Each stage of a photoresist dispense pump has a head that must come off for cleaning. Design the ring that holds it down and is turned by hand.

Take the top of the head's flange as zero. The flange is Ø100, and the ring presses on it. Above it the head is up to Ø84, and the ring has to pass over that from above. On its way it also passes the bar of a carrying handle, which comes within 57.6 mm of the head's axis, 35 to 45 mm above zero. The stainless pump body has an M108 x 1.5 male thread, from 12 to 5 mm below zero.

Keep within Ø125, no lower than 18 mm below zero and no higher than 6 mm above it, where tube fittings begin.

If the line is shut by mistake, 8.6 bar acts over Ø86 and lifts the head with 5.0 kN. Gloved hands, resist drips and solvent wipes are normal. We build in 600 a year.

The ring is a nut with an inward lip. Its Ø86 bore clears the Ø84 head by 1 mm all round and leaves a lip that overlaps the flange by 7 mm.

The lip and the wall that carries it set the strength. Spread round the flange, 5.0 kN is about 17 N per mm, on an arm of 7.7 mm. At 3 mm thick the lip bears 6 x 17 x 7.7 / 3² = 87 MPa, about a third of the yield of 6061-T6. The wall outside the thread relief is 2.9 mm thick and bears more: the lip's bending, 6 x 17 x 7.7 / 2.9² = 93 MPa, as well as a pull of 5000 / (π x 111.4 x 2.9) = 5 MPa. The knurl may take 0.5 mm of this wall and no more: the 2.4 mm left bears 136 + 6 = 142 MPa, about half of the yield.

The ring is 15 mm high, so its thread covers all of the body's. A relief two pitches wide under the lip lets the threading tool run out.

It is turned from thick tube. Aluminium is less likely to gall on the stainless thread than stainless would be. The rim is knurled for gloved hands, and the ring is anodised. Over the knurl it is Ø114.3, which passes the handle's bar by 0.45 mm.

The part in OpenSCAD (millimetres):

```openscad
// Clamp ring.

$fn = 256;

BODY_THREAD = [108, 1.5];
RING_D = 114.3;
RING_BORE = 86;
RING_H = 15;
RING_LIP = 3;

d = RING_D;
h = RING_H;
lip = RING_LIP;
bore = RING_BORE;
thread = BODY_THREAD;

r = d / 2;
crest = thread[0] / 2;
seat = h - lip;

// Half section of a round piece, from its (radius, z) corners.
rotate_extrude()
    polygon([
        [crest, 0],
        [r - 0.6, 0],
        [r, 0.6],
        [r, h - 0.6],
        [r - 0.6, h],
        [bore / 2 + 0.4, h],
        [bore / 2, h - 0.4],
        [bore / 2, seat],
        [crest + 0.25, seat],
        [crest + 0.25, seat - 2 * thread[1]],
        [crest, seat - 2 * thread[1]]
    ]);
```
